With this, the user of a pressure washer sets the pressure while the machine runs.
- It drives a brass adjuster: a hexagon 31.75 mm across flats and 86 mm long, standing upright, with an M5 thread in the middle of its top end.
- A stop screw's head sticks out of the hexagon from 78.5 mm below the top and must stay free. The adjuster climbs 12 mm over its eight turns.
- It takes up to 1.9 N m, with wet hands or gloves.
- Outdoors: sun, splashed water, vibration, and knocks in transport.
- It must not slip on the hexagon or work loose.
- 8,000 a year.

Wet hands need something to hold, so the knob is large, about 55 mm across at its lower edge, with eight shallow lobes. 1.9 N m then takes about 35 N on each side. It reaches 75 mm down over the adjuster, which gives room for the whole hand and still ends 3.5 mm above the stop screw.

It is an injection moulding in black, UV-stabilised polypropylene, which is tough and does not mind water. Without the stabiliser it would go brittle in the sun. The shell's walls are 2.5 mm. The sides lean inward toward the top, so the shell leaves its mould without slides.

Inside the top is a hexagonal socket, 10 mm deep, with a wall of 1.6 to 1.8 mm. It has 0.1 mm of play a side at its floor and widens slightly toward its mouth. The socket carries the torque. An M5 screw through a 5.5 mm hole only keeps the knob on. It is set in threadlocker, since polypropylene creeps under its head and the clamping force fades.

The sides lean in by only 1.5 mm, to make room round the socket. If they leaned in by 3 mm, four of the socket's corners would run into the shell near the top, and at the socket's mouth they would stand less than 0.3 mm from it, too little for the mould's steel. The smaller lean leaves over 1 mm of steel at these corners, and 1.1 degrees of draft on the sides.

The model, in FreeCAD:

```python
"""Knob."""

import math

import FreeCAD as App
import Part
from FreeCAD import Vector

LARGE_HEX = 31.75
KNOB_D, KNOB_H, KNOB_WALL = 53, 75, 2.5


def polar(r, degrees, z):
    """The point at radius r and an angle from +x, at height z."""
    a = math.radians(degrees)
    return Vector(r * math.cos(a), r * math.sin(a), z)


def lobed(less):
    """The knob's eight-lobed body, less a wall."""
    wires = []
    # the sides lean in by 1.5 only, which leaves room for the mould's steel at the socket's corners
    for z, r in ((-KNOB_H, KNOB_D / 2 - less), (KNOB_WALL - less, KNOB_D / 2 - 1.5 - less)):
        arcs = []
        for k in range(16):
            arc = Part.Arc(
                polar(r, 22.5 * (k - 0.5), z),
                polar(r + 1.2 * (-1) ** k, 22.5 * k, z),
                polar(r, 22.5 * (k + 0.5), z),
            )
            arcs.append(arc.toShape())
        wires.append(Part.Wire(arcs))
    return Part.makeLoft(wires, True, True)


def hexagon(flat_r, taper, depth=10):
    """A tapered hexagon with corners on the x axis, down from the origin."""
    corner_r = flat_r / math.cos(math.radians(30))
    end_r = (flat_r - depth * math.tan(math.radians(taper))) / math.cos(math.radians(30))
    wires = []
    for z, r in ((0, corner_r), (-depth, end_r)):
        points = [polar(r, 60 * k, z) for k in range(6)]
        wires.append(Part.makePolygon(points + [points[0]]))
    return Part.makeLoft(wires, True, True)


knob = lobed(0).cut(lobed(KNOB_WALL))
knob = knob.fuse(hexagon(LARGE_HEX / 2 + 1.9, 0.5))  # socket for the adjuster's hexagon
knob = knob.cut(hexagon(LARGE_HEX / 2 + 0.1, -0.5))
knob = knob.cut(Part.makeCylinder(2.75, 3 * KNOB_WALL, Vector(0, 0, -1.5 * KNOB_WALL)))

result = knob
Part.show(result)
```
